This part carries the control units in the nose of a driverless vehicle, over its front axle beam.

Datum: the vehicle's middle; x across, y forward, heights from the pillar tops.
- Pillars, M5: (±242, 272), (±95, 375).
- Unit screws, M4, with ears 3 mm thick: (-108, 290), (-108, 352), (48, 270), (48, 378), (-81, 346), (-3, 346), (97, 328), (239, 328).
- Circuit board on press-in standoffs for 4.2 mm holes: 90 x 70 mm pattern about (-183, 326).
- Units and board weigh about 1.3 kg.
- The shell's inside is at x ±268.5 and y 391, corners R48.5, and is lowered past the part. Lift stands end at y 253.
- The beam, at y 313 to 329, swings up to within 2 mm of the pillar tops.
- The lift motor hangs over the part at x -60 to 0, as far forward as y 315, with its underside 12 mm above the pillar tops.
- Units are fitted on the bench. 150 a year.

The load is small, the beam passes close below, and plugs and cables want the top clear, so this is a flat sheet without flanges. For 1.3 kg on four pillars, 3 mm of 5052 is enough and weighs about 0.5 kg. The laser makes it in one go, with nothing to fold.

It is 500 mm wide and runs from y 262 to 386. That leaves 9 mm to the stands and 5 mm to the front wall as the shell comes down. The front corners are rounded to 35 mm to stay inside the shell's own curve.

The pillar holes are 5.5 mm. The eight unit holes are 5.4 mm, for M4 clinch nuts, so a unit can be changed from above with one tool. The nuts stand 2 mm below the sheet, and the one at (97, 328) is over the beam. The beam is highest at x ±118; under that nut it stays 2.7 mm below the pillar tops, which leaves 0.7 mm. So the unit screws are 8 mm long, which ends them flush with the nuts (3 + 3 + 2 mm), and never longer. The board's four holes are 4.2 mm.

The model, in FreeCAD:

```python
"""Electronics shelf. Origin: the vehicle's middle, in the shelf's top face, 3 mm above the pillar tops."""

import FreeCAD as App
import Part
from FreeCAD import Vector

CLEAR = {3: 3.4, 4: 4.5, 5: 5.5, 6: 6.6, 8: 9}  # clearance holes, ISO 273 medium
SIDES = (-1, 1)  # left, right
SHELF_W, SHELF_Y, SHELF_T, SHELF_R = 500, (262, 386), 3, 35
SHELF_PILLARS = [(s * x, y) for x, y in ((242, 272), (95, 375)) for s in SIDES]
BOARD_AT = (-183, 326)
BOARD_SCREWS = (90, 70)
EAR_L = 12
UNITS = {
    "bus": (36, 50, 24),
    "relay": (84, 96, 45),
    "switch": (44, 66, 22),
    "controller": (96, 130, 36),
}
ALONG = App.Rotation()
ACROSS = App.Rotation(Vector(0, 0, 1), 90)
PLACE = {
    "bus": App.Placement(Vector(-108, 321, 0), ALONG),
    "relay": App.Placement(Vector(48, 324, 0), ALONG),
    "switch": App.Placement(Vector(-42, 346, 0), ACROSS),
    "controller": App.Placement(Vector(168, 328, 0), ACROSS),
}


def corners(w, h):
    return [(sx * w / 2, sy * h / 2) for sx in SIDES for sy in SIDES]


def holes(points, d):
    return [Part.makeCylinder(d / 2, SHELF_T + 2, Vector(x, y, -SHELF_T - 1)) for x, y in points]


def ears(kind):
    return [(0, s * (UNITS[kind][1] + EAR_L) / 2) for s in SIDES]


def plan(place, points):
    """Where points of a placed piece lie in the plan."""
    placed = [place.multVec(Vector(x, y, 0)) for x, y in points]
    return [(p.x, p.y) for p in placed]


def upright_edges(shape, y):
    return [e for e in shape.Edges
            if abs(e.CenterOfMass.y - y) < 0.01 and abs(e.CenterOfMass.z + SHELF_T / 2) < 0.01]


SHELF_EARS = [xy for kind in ("bus", "relay", "switch", "controller") for xy in plan(PLACE[kind], ears(kind))]
BOARD_POSTS = plan(App.Placement(Vector(*BOARD_AT, 0), ALONG), corners(*BOARD_SCREWS))

shelf = Part.makeBox(SHELF_W, SHELF_Y[1] - SHELF_Y[0], SHELF_T, Vector(-SHELF_W / 2, SHELF_Y[0], -SHELF_T))
shelf = shelf.makeFillet(SHELF_R, upright_edges(shelf, SHELF_Y[1]))
shelf = shelf.makeFillet(5, upright_edges(shelf, SHELF_Y[0]))
for points, d in ((SHELF_PILLARS, CLEAR[5]), (SHELF_EARS, 5.4), (BOARD_POSTS, 4.2)):
    shelf = shelf.cut(holes(points, d))

result = shelf
Part.show(result)
```
